Design the middle length of a hollow drive shaft in a robot's forearm, which turns at up to 1,490 rpm and carries 27 N m, or 67 N m for moments. It joins two steel end pieces whose shoulders stand 530 mm apart; each has a spigot 54.56 mm across and 30 mm long that points into the gap, and a 62 mm collar behind it. The two ends must stay in line, since a gear and a bearing run on them, while a second shaft of 35 mm turns inside and the forearm's bore leaves 136 mm outside. 1,500 are made a year.

Torque hardly matters here: 67 N m in a tube of this size gives about 5 MPa of shear. What counts is that the ends run true and can be joined for good, so I take drawn S355 tube, which welds well.

The size is 60.3 mm outside and 54.3 inside. It sits just under the 62 mm collars, which leaves a step for the weld, and clears the inner shaft by almost 10 mm all round.

Saw the tube to 530 mm, then grind a socket of 54.6 mm, 32 mm deep, into each end. Drawn bore alone wouldn't hold the spigots in line. The ground socket leaves them 0.04 mm of play, and its 2 mm of extra depth lets the shoulders close on the tube's ends. Grinding takes only 0.14 mm off each side, so 2.9 mm of wall remains under the weld.

The model, in OpenSCAD:

```openscad
// Roll tube.

$fn = 96;

eps = 0.01;

// Roll tube
bore = 54.325;
outside = 60.325;
width = 530;

roll_socket = 54.6;
spigot_length = 30;
socket_depth = spigot_length + 2;

module rounds(d, low, high) {
    translate([0, 0, low])
        cylinder(d = d, h = high - low);
}

difference() {
    rounds(outside, 0, width);
    rounds(bore, -eps, width + eps);

    // sockets
    rounds(roll_socket, -eps, socket_depth);
    rounds(roll_socket, width - socket_depth, width + eps);
}
```
